- The part holds nine pairs of track rollers under one side of a stair-climbing robot.
- Datum: the middle roller's axis, on the track's middle plane.
- Roller axes: nine in line, 41 apart. The rollers are 34 across, and the two of a pair stand 20.4 apart.
- Bushes: two for each axle, one from each side, 8 mm body 7 long, with a flange 12 x 1.
- Track lugs up to 19 wide pass between the rollers of each pair. Their tops run 9.5 below the axes, and must not touch, even when the track is pushed up between rollers.
- Support: a bracket's flat face, 19.3 above the axes and 176 long, centred, with M5 screws at 24 and 72 on either side of the middle.
- Load: 2,600 N upward on the front pair.
- Mud and water. Mass is critical.
- 80 a year.

The front rollers hang 76 mm ahead of the bracket, so the blow makes 2,600 × 76 = 198 N m at its edge. The section through the bush hole just behind that edge sees about 240 MPa, and the rims of the nearest screw threads may see more. That rules out common 6061, which yields near 275, and calls for 7075-T6, near 500.

The width is 18: the 20.4 between rollers, less two flanges and 0.2 of play a side. Between the bush holes the depth follows the moment, from about 14 near the ends to 19 under the bracket.

The underside comes down only in a boss of 5.7 radius round each 8 mm bush hole, and passes 3.8 above the lugs. Between the rollers it is cut back, so the lugs may rise 9.8 there. Such a profile is easily milled from flat bar; the strip that the jaws held is faced off last. Four M5 threads, 11.5 deep, stay clear of the bush holes.

The part in CadQuery (millimetres):

```python
"""Roller beam. x runs toward the robot's rear, y up, and z across the track from its middle plane. The middle roller's axis, the brief's datum, lies at x = 276, y = 25.7."""

import math
import cadquery as cq

TRACK_T = 5
TREAD_H = 4
ROLLERS = 9
ROLLER_Y = 112
ROLLER_PITCH = 41
ROLLER_D = 34
ROLLER_Z = TREAD_H + TRACK_T + ROLLER_D / 2 - 0.3  # a little below the wheels, so that they take the weight
BEAM_W, BEAM_BOTTOM, BEAM_TOP, BEAM_PAD, BEAM_RUN_ON, BEAM_BOSS_R = 18, 26, 39, 45, 15, 5.7  # between the rollers the lugs may rise 9.8
BRACKET_Y = ROLLER_Y + ROLLERS // 2 * ROLLER_PITCH
BRACKET_L = 176
BRACKET_HOLES = (-72, -24, 24, 72)  # from the bracket's middle
PITCH = {3: 0.5, 4: 0.7, 5: 0.8, 6: 1, 8: 1.25}

ROLLER_YS = [ROLLER_Y + ROLLER_PITCH * k for k in range(ROLLERS)]
BUSH_D, BUSH_SEATS, BEAM_TAP = 8, [(y, ROLLER_Z) for y in ROLLER_YS], (5, 11.5)


def beam_blank():
    """It deepens toward the bracket. The underside comes down only in a boss round each pin, where the rollers hold the lugs off; the ends are those bosses."""
    r, p0, p1 = BEAM_BOSS_R, BRACKET_Y - BRACKET_L / 2 - BEAM_RUN_ON, BRACKET_Y + BRACKET_L / 2 + BEAM_RUN_ON
    tip, y0, y1 = ROLLER_Z - r * math.sqrt(2), ROLLER_YS[0] - r, ROLLER_YS[-1] + r
    bosses = [corner for y in ROLLER_YS for corner in ((y - (BEAM_BOTTOM - tip), BEAM_BOTTOM), (y, tip), (y + (BEAM_BOTTOM - tip), BEAM_BOTTOM))]

    # the pad runs into the slopes in arcs of radius 40
    slope = math.atan2(BEAM_PAD - BEAM_TOP, y1 - p1)
    run = 40 * math.tan(slope / 2)
    dx, dy = run * math.cos(slope), run * math.sin(slope)

    profile = cq.Workplane("XY").moveTo(y0, tip - r)
    for corner in [*bosses[2:-2], (y1, tip - r), (y1, BEAM_TOP)]:
        profile = profile.lineTo(*corner)
    blank = (
        profile.lineTo(p1 + dx, BEAM_PAD - dy)
        .tangentArcPoint((p1 - run, BEAM_PAD), relative=False)
        .lineTo(p0 + run, BEAM_PAD)
        .tangentArcPoint((p0 - dx, BEAM_PAD - dy), relative=False)
        .lineTo(y0, BEAM_TOP)
        .close()
        .extrude(BEAM_W / 2, both=True)
    )

    # the other corners at each height share a radius
    for height, radius in ((tip - r, r), (tip, r), (BEAM_BOTTOM, 8), (BEAM_TOP, 6)):
        blank = blank.edges("|Z").filter(lambda e: abs(e.Center().y - height) < 0.01).fillet(radius)
    return blank


def make_roller_beam():
    d, depth = BEAM_TAP
    return (
        beam_blank()
        .faces(">Z")
        .workplane(origin=(0, 0, BEAM_W / 2))
        .pushPoints(BUSH_SEATS)
        .hole(BUSH_D)
        # Blind tapped holes, drilled three pitches deeper.
        .faces(">Y")
        .workplane(origin=(BRACKET_Y, BEAM_PAD, 0))
        .pushPoints([(y, 0) for y in BRACKET_HOLES])
        .cboreHole(d - PITCH[d], d, depth, depth + 3 * PITCH[d])
    )


result = make_roller_beam()
```
